Grease must stay in the gear room of a small actuator, and the magnet rotor that is lowered over it must not snap against the stator. One part does both, at the rear end of a steel ring gear. From that end face, a seat of 41.02 mm bore runs 2 mm forward, and the planets end 2.6 mm forward. A 29.2 mm carrier passes through the middle at up to 240 rpm. The rotor has a 49 mm bore, comes from the rear with its magnets flush with its leading edge, and has a 0.4 mm air gap to a stator that ends 0.9 mm forward of the face. When seated, the rotor's hub begins 2.1 mm behind the face. The part must stay tight at -20 °C; 1,500 a year.

Guiding the rotor calls for a rim concentric with the seat, so spigot, rim and bore are turned in one chucking, from 6061-T6 tube.

The rim is 48.5 mm across. That leaves 0.25 mm round it in the rotor's bore, less than the 0.4 mm air gap, so the magnets can't touch the stator while the jig holds the rotor square. Its rear face stands 1.5 mm behind the ring gear. A 0.5 mm chamfer leads the rotor on, and the full diameter begins 1.9 mm before the stator.

The spigot is 41.10 mm across, nominally 0.08 mm tight. It is turned to h7: at 0.025 mm under size, in a seat 0.025 mm over, it is still 0.03 mm tight. Aluminium shrinks more than steel: 40 K × 11e-6 × 41 mm takes 0.018 mm of that at -20 °C, and the press still holds, with 0.012 mm left.

A 0.8 mm web closes the gear room down to a 30 mm opening. The 0.4 mm gap round the carrier holds back grease without rubbing.

The part in CadQuery (millimetres):

```python
"""Gear cap. It keeps the grease in the gear room, and guides the rotor in.

z = 0 is the spigot's front end, 1.8 mm forward of the ring gear's rear end face; +z points to the rear.
"""

import cadquery as cq

LEAD_IN = 0.3
PLAY = 0.01  # on the radius of a close seat that slides together
OUTPUT_BEARING = (30, 41, 5, 16.5, 18.3)  # RAU3005
CARRIER_R = 14.6
CAP_SPIGOT_L, CAP_RIM_W, CAP_WEB_T, CAP_BORE_R, CAP_GAP = 1.8, 1.5, 0.8, 19.5, 0.4
CAP_GRIP = 0.04  # on the radius of its spigot: aluminium in steel, which must stay tight in the cold
CAP_GUIDE = 0.25  # round the cap in the rotor's bore: it leads the rotor in 2 mm before the magnets reach the stator, and keeps them off it
YOKE_BORE_R = 24.5
RING_SEAT_R = OUTPUT_BEARING[1] / 2 + PLAY
CAP_L, CAP_R, CAP_SPIGOT_R = CAP_SPIGOT_L + CAP_RIM_W, YOKE_BORE_R - CAP_GUIDE, RING_SEAT_R + CAP_GRIP
CAP_OUTSIDE = [
    (CAP_SPIGOT_R - LEAD_IN, 0),
    (CAP_SPIGOT_R, LEAD_IN),
    (CAP_SPIGOT_R, CAP_SPIGOT_L),
    (CAP_R, CAP_SPIGOT_L),
    (CAP_R, CAP_L - 0.5),
    (CAP_R - 0.5, CAP_L),
]
CAP_INSIDE = [(CARRIER_R + CAP_GAP, CAP_L), (CARRIER_R + CAP_GAP, CAP_L - CAP_WEB_T), (CAP_BORE_R, CAP_L - CAP_WEB_T), (CAP_BORE_R, 0)]

cap = (
    cq.Workplane("XZ")
    .polyline(CAP_OUTSIDE + CAP_INSIDE)
    .close()
    .revolve(360, (0, 0, 0), (0, 1, 0))
)

result = cap
```
